The foot of a telescopic column needs guiding inside its outer sleeve. The column raises the arm unit of a therapy cycle by 130 mm. Positions are from the column's centreline, front positive, and from its foot.

- Sleeve inside: flat oval, 66 × 36 mm, steel, not machined.
- Column inside: flat oval, 56 × 26 mm. A 3 mm cross pin passes through it 10 mm above the foot, at -5.5 mm.
- A gas spring stands at +7 mm and must be kept upright. Its body, 15 mm across, ends 3 mm above the foot; its 6 mm rod goes on down.
- A 7 mm cable with its plug needs a 15 mm passage at -17 mm.
- Side force up to 700 N, front to back. The arm unit's overhanging weight always presses the column to one side, and so does the knob that locks its height.
- Below the foot, 18 mm is free.
- It must slide without grease and without rattling. Quantity: 500 a year.

Dry sliding on a steel tube suits acetal. At 500 a year I mill it from block, which spares a mould.

It has two steps. The head below the foot is 65.3 × 35.3 mm and 15 mm high, leaving 0.7 mm of play in the sleeve for the scatter of a raw tube. The arm unit's weight and the knob close this play, so that it doesn't rattle. The 700 N spreads over about 35 × 15 mm, or 1.3 MPa. A spigot of 55.3 × 25.3 mm reaches 20 mm into the column, with a small chamfer to lead it in.

Two bores run right through: 17 mm for the gas spring, with 1 mm of clearance all round, and 15 mm for the cable. An 8 mm web remains between them, and its middle is at -5.5 mm. The cross pin passes there through a 3.1 mm hole, touching neither spring nor cable.

The model, in build123d:

```python
"""Column slider."""

from build123d import *

COLUMN_W = 60
COLUMN_H = 30
COLUMN_WALL = 2
COLUMN_FOOT = -370
SLEEVE_W = 70
SLEEVE_H = 40
SPRING_HEAD = (7, -171)
LINER_PLAY = 0.7
SLIDER_L = 15
SLIDER_SPIGOT = 20
SLIDER_PIN = (-5.5, COLUMN_FOOT + SLIDER_SPIGOT / 2)
SPRING_GUIDE_D, TRUNK_X, TRUNK_HOLE_D = 17, -17, 15  # through the column's slider


def oval(length, width, plane=Plane.XY, at=(0, 0)):
    with BuildSketch(plane) as sketch:
        with Locations(at):
            SlotOverall(length, width)
    return sketch.sketch


def drill(at, along, d, depth):
    add(Solid.make_cylinder(d / 2, depth, Plane(at, z_dir=along)), mode=Mode.SUBTRACT)


LINER_SHANK = SLIDER_HEAD = (SLEEVE_W - 2 * COLUMN_WALL - LINER_PLAY, SLEEVE_H - 2 * COLUMN_WALL - LINER_PLAY)
SLIDER_SHANK = (COLUMN_W - 2 * COLUMN_WALL - LINER_PLAY, COLUMN_H - 2 * COLUMN_WALL - LINER_PLAY)
SLIDER_BORES = [(SPRING_HEAD[0], SPRING_GUIDE_D), (TRUNK_X, TRUNK_HOLE_D)]

with BuildPart() as slider:
    extrude(oval(*SLIDER_HEAD), -SLIDER_L)
    extrude(oval(*SLIDER_SHANK), SLIDER_SPIGOT)
    chamfer(slider.faces().sort_by(Axis.Z)[-1].edges(), 0.5)
    for x, d in SLIDER_BORES:
        drill((x, 0, -SLIDER_L), (0, 0, 1), d, SLIDER_L + SLIDER_SPIGOT)
    drill((SLIDER_PIN[0], -COLUMN_H, SLIDER_SPIGOT / 2), (0, 1, 0), 3.1, 2 * COLUMN_H)

result = slider.part
```
